The tilting end of a robot's wrist has an open side, 146 mm across, through which fitters reach its screws and gears. Close it so that grease stays in and dust stays out.

The opening is centred on the tilt axis, our datum. Around it lies a flat machined face. Its outline is an arc of 93 mm radius about the axis, blended into a nose about 170 mm wide that narrows to 160 mm and ends 194 mm from the axis, toward the tool.

The face has eight M5 threads, 12 mm deep. Four lie on a 164 mm circle, at 30° and 90° to either side of the direction away from the tool. Four lie 68 mm to either side of the centreline, at 110 and 178 mm toward the tool.

Greasing may raise the pressure inside to 1 bar. Trainees will knock against it. 60 a year.

A flat lid is enough. Over a 146 mm opening, 1 bar bends an 8 mm plate to roughly 10 MPa, so strength doesn't set the thickness. What does is the screws: 8 mm lets their heads sink 4 mm and still leaves 4 mm under them. The heads then stand only 1 mm proud where people brush past.

The lid follows the whole machined face, so there is no step at the joint to catch on, and sealant has a broad land.

It is milled from 6061-T6 plate in one holding: outline, eight 5.5 mm holes, their 10 mm sinks and a 3 mm chamfer round the outer rim. Aluminium also keeps weight off the end of the arm. A cast lid would need a pattern and would still have to be faced.

The part in build123d (millimetres):

```python
"""Tilt cover."""

import math
from collections import namedtuple
from functools import cache
from build123d import *

CENTRE = (0, 0)
STOCK = 4  # machining stock on castings
LEAD_IN = 0.5
PITCH = {3: 0.5, 4: 0.7, 5: 0.8, 6: 1, 8: 1.25, 10: 1.5, 12: 1.75, 16: 2, 24: 2}
CLEAR = {3: 3.4, 4: 4.5, 5: 5.5, 6: 6.6, 8: 9, 10: 11, 12: 13.5, 16: 17.5, 20: 24}
CUT = Mode.SUBTRACT


def point(way, level, spot=CENTRE):
    """The point at level along the axis of way ("+Y"), with spot as its two other coordinates."""
    k = "XYZ".index(way[1])
    return (*spot[:k], level, *spot[k:])


def sign(way):
    return int(way[0] + "1")


def facing(way, level=0, spot=CENTRE):
    return Plane(point(way, level, spot), (0, 1, 0) if way[1] == "X" else (1, 0, 0), point(way, sign(way)))


def on(way, level=0, spot=CENTRE, turn=0):
    return facing(way, level, spot).location * Rot(0, 0, turn)


def polar(radius, angle, about=CENTRE):
    return about[0] + radius * math.cos(math.radians(angle)), about[1] + radius * math.sin(math.radians(angle))


def ring(d, angles, about=CENTRE):
    """Spots on a pitch circle: at the given angles, or so many, evenly spaced astride the axes."""
    if isinstance(angles, int):
        angles = [360 * (k + 0.5) / angles for k in range(angles)]
    return [polar(d / 2, a, about) for a in angles]


def grid(us, vs):
    return [(u, v) for u in us for v in vs]


def both(half, middle=0):
    return middle - half, middle + half


def outline(*points):
    """A sketch through (u, v) or (u, v, corner radius)."""
    with BuildSketch() as sketch:
        with BuildLine():
            Polyline([p[:2] for p in points], close=True)
        make_face()
        for u, v, radius in (p for p in points if len(p) == 3):
            fillet(sketch.vertices().sort_by_distance((u, v, 0))[0], radius)
    return sketch.sketch


def panel(width, height, radius=0, *spots):
    with BuildSketch() as sketch, Locations(*(spots or [CENTRE])):
        RectangleRounded(width, height, radius) if radius else Rectangle(width, height)
    return sketch.sketch


def discs(d, *spots):
    with BuildSketch() as sketch, Locations(*(spots or [CENTRE])):
        Circle(d / 2)
    return sketch.sketch


def prism(sketch, axis, start, end, edge=0, draft=0):
    """The sketch extruded along X, Y or Z; edge rounds both ends, or the far end of a drafted one."""
    plane = facing({"X": "+X", "Y": "-Y", "Z": "+Z"}[axis], start)
    along = Vector(point("+" + axis, end - start)).normalized()
    with BuildPart() as part:
        extrude(plane * sketch, abs(end - start), dir=along, taper=draft)
        if edge:
            rims = part.edges().group_by(Axis((0, 0, 0), along))
            fillet(rims[-1] if draft else rims[0] + rims[-1], edge)
    return part.part


def pad(sketch, axis, start, end, edge=0, draft=0):
    add(prism(sketch, axis, start, end, edge, draft))


def turned(*profile):
    with BuildPart() as part:
        revolve(Plane.XZ * outline(*profile), Axis.Z)
    return part.part


Feature = namedtuple("Feature", "kind way level spots size depth cored", defaults=[0, 0])


def sunk(way, level, spots, d, depth, cored=0):
    return Feature("sink", way, level, spots, d, depth, cored)


def drilled(way, level, spots, d, depth):
    return Feature("drill", way, level, spots, d, depth)


def tap_drill(d, depth):
    return round(d - PITCH[d] + 0.01, 1), depth + 3 * PITCH[d]


@cache
def room_of(kind, size, depth):
    if kind == "face":
        return prism(panel(*size) if isinstance(size, tuple) else discs(size), "Z", 0, STOCK + 2)
    r = size / 2
    if kind == "tap":
        core, deep = tap_drill(size, depth)
        return turned((0, 0), (r, 0), (r, -depth), (core / 2, -depth), (core / 2, -deep), (0, -deep))
    mouth = [(r + LEAD_IN, 0), (r, -LEAD_IN)] if kind == "seat" else [(r, 0)]
    return turned((0, 0), *mouth, (r, -depth), (0, -depth))


def machine(features):
    add([on(f.way, f.level, spot) * room_of(f.kind, f.size, f.depth) for f in features for spot in f.spots], mode=CUT)


COVER_EDGE = 1.5
NOSE_END = -194
TILT_COVER_THICK = 8
TILT_COVER_SPOTS = ring(164, (-90, -30, 30, 90)) + grid((-110, -178), both(68))
TILT_COVER_FEATURES = [drilled("+Z", TILT_COVER_THICK, TILT_COVER_SPOTS, CLEAR[5], TILT_COVER_THICK), sunk("+Z", TILT_COVER_THICK, TILT_COVER_SPOTS, 10, 4)]


def tilt_plan(end=NOSE_END):
    with BuildSketch() as plan:
        Circle(93)
        add(outline((0, 70), (-120, 86, 120), (end, 80, 10), (end, -80, 10), (-120, -86, 120), (0, -70)))
        fillet(plan.vertices().filter_by_position(Axis.X, -70, -30), 40)
    return plan.sketch


with BuildPart() as cover:
    pad(tilt_plan(), "Z", 0, TILT_COVER_THICK)
    chamfer(cover.edges().group_by(Axis.Z)[-1], 2 * COVER_EDGE)
    machine(TILT_COVER_FEATURES)

result = cover.part
```
